Each of a drone's four spray bars folds up through 90 degrees about a level pivot. This part is the turning half. Datum: the pivot axis, where it leaves the fixed plate's face. The plate has a journal 8 mm in diameter and 5.7 long. On its end a screw, a 15 mm washer and a 16 mm disc spring, 0.6 high as fitted, press the part to the plate with 130 N, so that friction holds the bar. A 3 mm pin stands 2 mm out of the plate, 7.3 from the axis, 45 degrees to one side of the top on right-hand bars and to the other on left-hand ones; it must stop the swing at both ends. Below hangs a silicone sleeve, 21 outside, with a socket 13.6 wide and 10.5 deep. Its axis is 11 from the plate, its top 11 below the pivot. A 2.9 tapping screw crosses it 5.25 below its top, parallel to the pivot. Wet, dusty, 12,000 a year.

I mould a short drum with a spigot below it in PA6-GF30, which is stiff, wears well under the spring and holds a tapping screw.

The drum is 21 mm across, like the sleeve. Its hub is 5.1 mm thick on a 5.7 mm journal, so the washer seats on the journal's end and leaves the disc spring exactly its 0.6 mm. The spring and washer lie in a 16.6 mm recess.

For the stops, an arc slot 3.2 mm wide in the drum's back takes the pin. It spans 90 degrees and is centred over the pivot, so the same part serves bars of both hands; only the pin's place differs.

The spigot is 14 mm, which stretches the sleeve by 0.4 mm. It is cored to 7.5 mm to keep the wall even, and cross drilled 2.3 mm for the screw.

CAD program (build123d, mm):

```python
"""Spray adapter. A drum that turns on the swivel plate, with the spigot for the silicone sleeve. An arc in its face takes the stop pin and keeps it in.
The origin is the middle of the sleeve's top, with z up; the pivot runs along y at z = 11, and the plate's face is y = -11"""

import math
from build123d import *

X, Y, Z = Vector(1, 0, 0), Vector(0, 1, 0), Vector(0, 0, 1)
CUT = Mode.SUBTRACT
WALL = 3
DRAFT, RIB_DRAFT = 1, 0.6
PILOT_29 = 2.3
MOUNT_W = 44
ROD_Y = 36
ROD_D = 14
SWIVEL_Z = 11
JOURNAL_D = 8
SWIVEL_HUB = 5.1
STOP_PIN_R = 7.3
STOP_PIN_D = 3
STOP_PIN_L = 5
DISC_SPRING = (16, 3.9, 0.4)
ROOT_D = 21
ROOT_GRIP = 10.5
BAR_SWING = 90


def peg(d, start, way, length, draft=0):
    """A round from start along way; with draft it narrows as it goes."""
    plane = Plane(Vector(start), z_dir=way)
    if draft:
        return Solid.make_cone(d / 2, d / 2 - length * math.tan(math.radians(draft)), length, plane)
    return Solid.make_cylinder(d / 2, length, plane)


def outline(points, inset=0, radius=0):
    """A closed sketch through the points, set in and with its corners rounded."""
    turn = sum(a[0] * b[1] - b[0] * a[1] for a, b in zip(points, points[1:] + points[:1]))
    with BuildSketch() as sketch:
        Polygon(*(points if turn > 0 else points[::-1]), align=None)
        if inset:
            offset(amount=-inset, kind=Kind.INTERSECTION)
        if radius:
            fillet(sketch.vertices(), radius)
    return sketch.sketch


def turned(profile, axis=Axis.Z, arc=360):
    """A profile of (radius, height) points revolved about z, or of (length, radius) points about x."""
    with BuildPart() as part:
        revolve(Plane.XZ * outline(profile), axis, arc)
    return part.part


def bores(holes):
    """The rounds that a list of (mouth, way, diameter, depth) takes out."""
    return [peg(d, Vector(at) - way, way, depth + 1) for at, way, d, depth in holes]


ADAPTER_HOLE = [((0, ROD_D / 2, -ROOT_GRIP / 2), -Y, PILOT_29, ROD_D)]


def adapter_cores():
    """The recess for the washers and the bore for the journal."""
    back = Vector(0, MOUNT_W / 2 + WALL - ROD_Y, SWIVEL_Z)
    return [peg(DISC_SPRING[0] + 0.6, back + Y * SWIVEL_HUB, Y, ROOT_D, -DRAFT), peg(JOURNAL_D + 0.15, back, Y, SWIVEL_HUB, -RIB_DRAFT)]


drilled = True

back, pivot = MOUNT_W / 2 + WALL - ROD_Y, Z * SWIVEL_Z
with BuildPart() as adapter:
    add(turned([(0, -ROOT_GRIP), (ROD_D / 2 - 0.6, -ROOT_GRIP), (ROD_D / 2, 0.6 - ROOT_GRIP), (ROD_D / 2, 0), (ROOT_D / 2, 0.2), (ROOT_D / 2, 2), (5, 4), (0, 4)]))
    add([peg(ROOT_D, pivot, -Y, -back, DRAFT), peg(ROOT_D, pivot, Y, 6, DRAFT)])
    add([*adapter_cores(), peg(ROD_D - 6.5, (0, 0, -ROOT_GRIP), Z, ROOT_GRIP, DRAFT)], mode=CUT)
    with BuildSketch(Plane(pivot + Y * back, -X, Y)):
        SlotArc(Edge.make_circle(STOP_PIN_R, start_angle=90 - BAR_SWING / 2, end_angle=90 + BAR_SWING / 2), STOP_PIN_D + 0.2)
    extrude(amount=STOP_PIN_L - WALL + 0.2, mode=CUT)
    if drilled:
        add(bores(ADAPTER_HOLE), mode=CUT)

result = adapter.part
```
